A gearmotor drives the track wheel of an underwater cleaner through this pinion. The wheel carries an internal ring gear: 50 teeth, module 2, 20 degrees, profile shift 0.4, tips at radius 49 and roots at 53.3 mm. The two axes lie 38 mm apart.

Taking the shaft's shoulder as datum, the shaft goes on as a 6 mm square with corners rounded to 8 mm, 10.8 mm long, with an M4 hole in its end. The wheel's spokes sweep past 20 mm from the shoulder, and they may lean in by 2 mm under load. A screw head of 3.1 mm must fit in between.

Torque is 1.8 N m at 120 rpm in both directions, 4 N m at peak. The gears run open in pool water with some grit. 80,000 a year.

With 50 teeth in the ring and 38 mm between axes at module 2, the pinion has 50 - 38 = 12 teeth. An unshifted 12-tooth gear would be undercut at 20 degrees. The limit is a shift of about 0.3, so the ring's 0.4 keeps the roots full.

I mould it in acetal, which runs wet without grease. The tooth force is 1.8 / 0.012 = 150 N, and 333 N at peak, spread over a face 14 mm wide. That width leaves 6 mm to the spokes, or 2.9 mm over the screw head.

The square socket is 10.8 mm deep, so the whole square drives. Pressure at its corners reaches roughly 18 MPa in service and 40 MPa at peak. A 3.2 mm end wall takes the M4 screw.

Six 3.2 mm cores thin the body between socket and teeth, so that it shrinks evenly. A backlash allowance of 0.15 mm leaves room for grit and swelling.

The model, in FreeCAD:

```python
"""Drive pinion."""

import math
import FreeCAD as App
import Part
from FreeCAD import Vector

DRAFT = 0.5
MODULE = 2
PINION_TEETH = 12
SHIFT = 0.4
BACKLASH = 0.15
PINION_W = 14
DRIVE_SQUARE = 6
SHAFT_D = 8


def polar(r, angle, z=0):
    return Vector(r * math.cos(math.radians(angle)), r * math.sin(math.radians(angle)), z)


def narrowing(length):
    return length * math.tan(math.radians(DRAFT))


def prism(outline, start, end):
    """A straight-sided outline drawn out along Z. It narrows toward end by the draft.

    outline(inset) gives the corners with the drafted sides moved in by inset.
    """
    wires = []
    for z, inset in ((start, 0), (end, narrowing(end - start))):
        points = [Vector(x, y, z) for x, y in outline(inset)]
        wires.append(Part.makePolygon(points + points[:1]))
    return Part.makeLoft(wires, True, True)


def peg(d, start, end, x=0, y=0):
    """A round boss or core pin, d across at start."""
    length = abs(end - start)
    way = Vector(0, 0, 1 if end > start else -1)
    return Part.makeCone(d / 2, d / 2 - narrowing(length), length, Vector(x, y, start), way)


def around(solid, count):
    return [solid.rotated(Vector(0, 0, 0), Vector(0, 0, 1), 360 * k / count) for k in range(count)]


def gear(teeth, root, tip, backlash, width):
    """Drafted gear with involute flanks, a tooth on X."""
    pitch, alpha = MODULE * teeth / 2, math.radians(20)
    base = pitch * math.cos(alpha)

    def involute(a):
        return math.tan(a) - a

    def half(r):
        thickness = MODULE * (math.pi / 2 + 2 * SHIFT * math.tan(alpha)) - backlash
        return math.degrees(thickness / (2 * pitch) + involute(alpha) - involute(math.acos(min(base / r, 1))))

    # body with a flat between each two teeth
    flat = root * math.cos(math.radians(180 / teeth - half(root)))

    def body_outline(inset):
        r = (flat - inset) / math.cos(math.pi / teeth)
        corners = [polar(r, 360 * k / teeth) for k in range(teeth)]
        return [(p.x, p.y) for p in corners]

    # tooth with radial sides, starting inside the body
    side = math.radians(half(base))

    def tooth_outline(inset):
        x1, x2 = root - 1, tip * math.cos(math.radians(half(tip))) - inset
        y1, y2 = (x * math.tan(side) - inset / math.cos(side) for x in (x1, x2))
        return [(x1, -y1), (x2, -y2), (x2, y2), (x1, y1)]

    tooth = prism(tooth_outline, 0, width)

    # involute flanks, each as an arc through three points
    for s in (-1, 1):
        arc = Part.Circle(*(polar(r, s * half(r)) for r in (base, 0.55 * base + 0.45 * tip, tip)))
        tooth = tooth.common(peg(2 * arc.Radius, 0, width, arc.Center.x, arc.Center.y))

    return prism(body_outline, 0, width).fuse(around(tooth, teeth)).removeSplitter()


def squared(d, across, start, end):
    """A round section with four flats."""
    def outline(inset):
        a = across / 2 - inset
        return [(-a, -a), (a, -a), (a, a), (-a, a)]

    return peg(d, start, end).common(prism(outline, start, end))


bore = SHAFT_D
across = DRIVE_SQUARE
screw = 4.4
cores = 3.2

pitch = MODULE * PINION_TEETH / 2
wheel = gear(PINION_TEETH, pitch - MODULE * (1.25 - SHIFT), pitch + 2.5, BACKLASH, PINION_W)
wheel = wheel.cut(squared(bore + 0.35, across + 0.24, -1, PINION_W - 3.2))
wheel = wheel.cut(Part.makeCylinder(screw / 2, 5, Vector(0, 0, PINION_W - 4)))
wheel = wheel.cut(around(peg(cores, PINION_W + 1, 2, pitch - 2.9 - cores / 2), 6))

result = wheel
Part.show(result)
```
